A telescope lies flat on the deck of a lunar orbiter, and this part carries it. Two are needed a year.

Datum, in mm: x along the telescope from its body's end face, y across, z up from the deck.

- The telescope's axis is at z = 100.
- Its body, 130 in diameter, ends at x = 0. It takes six M4 screws on a 110 circle, the first 30° above level. A 7 mm screw head stands out on the axis.
- Beyond the body a tube of 90 diameter is bare from x = 250 to 450.
- The deck has M5 inserts at (30, ±60) and (410, ±60).
- A 2 mm side gusset will be welded on at y = −65.5, from x = 0 to 220.
- The telescope weighs about 8 kg. Launch gives 6 g down and 2 g across. It must be free to change length with heat.

The telescope needs one fixed end and one sliding end, so the mount is a single strip folded into a U. Folding keeps both supports on one piece without a machined block.

The first upright is bolted to the body's end, with a 9 mm hole for the screw head on the axis. The second stands at x = 444, almost at the end of the bare tube, for the longest span. Its 90.6 mm hole guides the tube and lets it slide.

Only the first upright resists a push along the tube: 8 kg at 2 g is 157 N, 90 mm above the bend. On a section 150 × 4 mm that is 14,100/400 = 35 MPa, against about 190 for 5052-H32. The gusset's weld anneals the metal beside it, which then yields at about 90; that is still 2.5 times the stress. Both inside bends are 6 mm: 4 mm sheet of this temper needs 1.5 thicknesses, and at 5 mm, only 1.25, it may crack.

Above their feet both uprights are trimmed to save weight, and end in round heads.

The part in CadQuery (millimetres):

```python
"""Telescope mount."""

import cadquery as cq

CLEAR = {2.5: 2.9, 3: 3.4, 4: 4.5, 5: 5.5, 6: 6.6, 8: 9}
SCOPE_AXIS, SCOPE_R, SCOPE_TUBE_R, SCOPE_MOUNT_T = 100, 65, 45, 4
SCOPE_SADDLE = 444
SCOPE_SCREW_R = 55
BEND_R = 6  # 5052-H32 bends to 1.5 thicknesses

mount = (
    cq.Workplane("XY", origin=(-SCOPE_MOUNT_T, 0, 0))
    .box(SCOPE_SADDLE + 2 * SCOPE_MOUNT_T, 150, 180, centered=(False, True, False))
    .edges("|Y and <Z")
    .fillet(BEND_R + SCOPE_MOUNT_T)
)
channel = (
    cq.Workplane("XY", origin=(0, 0, SCOPE_MOUNT_T))
    .box(SCOPE_SADDLE, 170, 200, centered=(False, True, False))
    .edges("|Y and <Z")
    .fillet(BEND_R)
)
mount = mount.cut(channel)

for x, radius, foot in ((0, SCOPE_R + 3, 75), (SCOPE_SADDLE, SCOPE_TUBE_R + 9, 40)):
    plane = cq.Workplane("YZ", origin=(x, 0, 0))
    upright = (
        plane.polyline([(-foot, 20), (foot, 20), (radius - 1, SCOPE_AXIS), (1 - radius, SCOPE_AXIS)])
        .close()
        .extrude(2 * SCOPE_MOUNT_T, both=True)
    )
    ring = plane.center(0, SCOPE_AXIS).circle(radius).extrude(2 * SCOPE_MOUNT_T, both=True)
    waste = plane.center(0, 120).rect(200, 200).extrude(2 * SCOPE_MOUNT_T, both=True)
    mount = mount.cut(waste.cut(upright).cut(ring))

scope = cq.Workplane("YZ", origin=(0, 0, SCOPE_AXIS))
result = (
    mount.copyWorkplane(scope)
    .circle(4.5)
    .cutBlind(-2 * SCOPE_MOUNT_T)
    .copyWorkplane(scope)
    .polarArray(SCOPE_SCREW_R, 30, 360, 6)
    .circle(CLEAR[4] / 2)
    .cutBlind(-2 * SCOPE_MOUNT_T)
    .copyWorkplane(cq.Workplane("YZ", origin=(SCOPE_SADDLE, 0, SCOPE_AXIS)))
    .circle(SCOPE_TUBE_R + 0.3)
    .cutBlind(2 * SCOPE_MOUNT_T)
    .copyWorkplane(cq.Workplane("XY"))
    .pushPoints([(x, y) for x in (30, 410) for y in (-60, 60)])
    .circle(CLEAR[5] / 2)
    .cutBlind(2 * SCOPE_MOUNT_T)
)
```
